This part carries the rear end of a dividing head's spindle, which is turned by hand. Take its rear face as datum.

The spindle journal is 24.97 mm and runs right through. The iron housing has a 46 mm bore whose floor lies 10 mm ahead of the datum, with three M4 threads in the floor on a 17.5 mm radius, one of them at the top. A 3.3 mm oil drilling arrives from the left side, 6.5 mm ahead of the datum. A thrust bearing's washer, 25 × 42 and 3 mm thick, presses on the rear face with the spindle's preload.

The worst cut puts 750 N sideways on the journal. Oil is pressed in by hand, through a ball oiler at the drilling's mouth. Yearly need: 1,500.

The journal turns slowly under 750 N, so a plain bush is enough. I turn it from CuSn12, which runs well on steel with little oil and can be replaced when worn.

The bore is 25 mm, 0.03 over the journal. A groove 2 mm wide and 0.75 deep spreads the oil round it, fed by a 3 mm radial hole in line with the housing's drilling. That leaves about 7 mm of plain bore: 750 / (25 × 7) is 4.3 MPa.

The outside is 45.98 mm to locate in the housing, and the length of 10 mm brings the rear face to the datum. Preload pushes the ring against the housing floor, so the three M4 screws only keep it there. Their heads sit in counterbores 4.4 mm deep, below the face, and the thick thrust washer bridges them.

The model, in build123d:

```python
"""Rear ring. The rear face is at z = 0 and +Z points ahead; +X is up and -Y is left."""

from collections import namedtuple
from math import cos, radians, sin
from build123d import *

Holes = namedtuple("Holes", "places along d depth kind head pitch", defaults=("drill", (), 0))
PITCH = {3: 0.5, 4: 0.7, 5: 0.8, 6: 1, 8: 1.25, 10: 1.5, 12: 1.75}
Y = Vector(0, 1, 0)
Z = Vector(0, 0, 1)
UP = (Align.CENTER, Align.CENTER, Align.MIN)


def polar(r, angle):
    return r * cos(radians(angle)), r * sin(radians(angle))


def circle_of(r, count, z, start=0):
    return [(*polar(r, start + 360 * k / count), z) for k in range(count)]


RING_D = 46
RING_L = 10
RING_BOLTS = 17.5
JOURNAL = 25


def groove(d, floor, z, width, beyond=None):
    return [(d, z), (floor, z), (floor, z + width), (beyond or d, z + width)]


def tube(outer, bore, length, edge=0.5):
    return [(bore, 0, edge), (outer, 0, edge), (outer, length, edge), (bore, length, edge)]


OIL_Z = 6.5
OIL_GROOVE = (JOURNAL + 1.5, OIL_Z - 1, 2)
RING = tube(RING_D - 0.02, JOURNAL, RING_L) + groove(JOURNAL, *OIL_GROOVE)[::-1]
RING_HOLES = Holes(circle_of(RING_BOLTS, 3, 0), Z, 4.5, RING_L + 1, head=(7.5, 4.4))
RING_OIL = Holes([(0, -RING_D / 2, OIL_Z)], Y, 3, 12)


def section(profile):
    face = Face(Wire.make_polygon([(p[0] / 2, 0, p[1]) for p in profile]))
    for d, z, size in (p for p in profile if len(p) > 2):
        corner = [face.vertices().sort_by_distance((d / 2, 0, z))[0]]
        face = face.chamfer_2d(size, size, corner) if size > 0 else face.fillet_2d(-size, corner)
    return face


def turned(profile, at=Plane.XY, mode=Mode.ADD):
    revolve(at * section(profile), Axis(at.origin, at.z_dir), mode=mode)


def drilled(*sets):
    for h in sets:
        pitch = h.pitch or PITCH.get(h.d)
        with Locations(*[Plane(p, z_dir=h.along) for p in h.places]):
            Cylinder(h.d / 2, h.depth, align=UP, mode=Mode.SUBTRACT)
            if h.kind == "tap":
                Cylinder((h.d - pitch) / 2, h.depth + 2 * pitch, align=UP, mode=Mode.SUBTRACT)
            if len(h.head) == 2:
                Cylinder(h.head[0] / 2, h.head[1], align=UP, mode=Mode.SUBTRACT)
            elif h.head:
                Cone(h.head[0] / 2, 0, h.head[0] / 2, align=UP, mode=Mode.SUBTRACT)


def plain(profile, *holes):
    with BuildPart() as piece:
        turned(profile)
        drilled(*holes)
    return piece.part


result = plain(RING, RING_HOLES, RING_OIL)
```
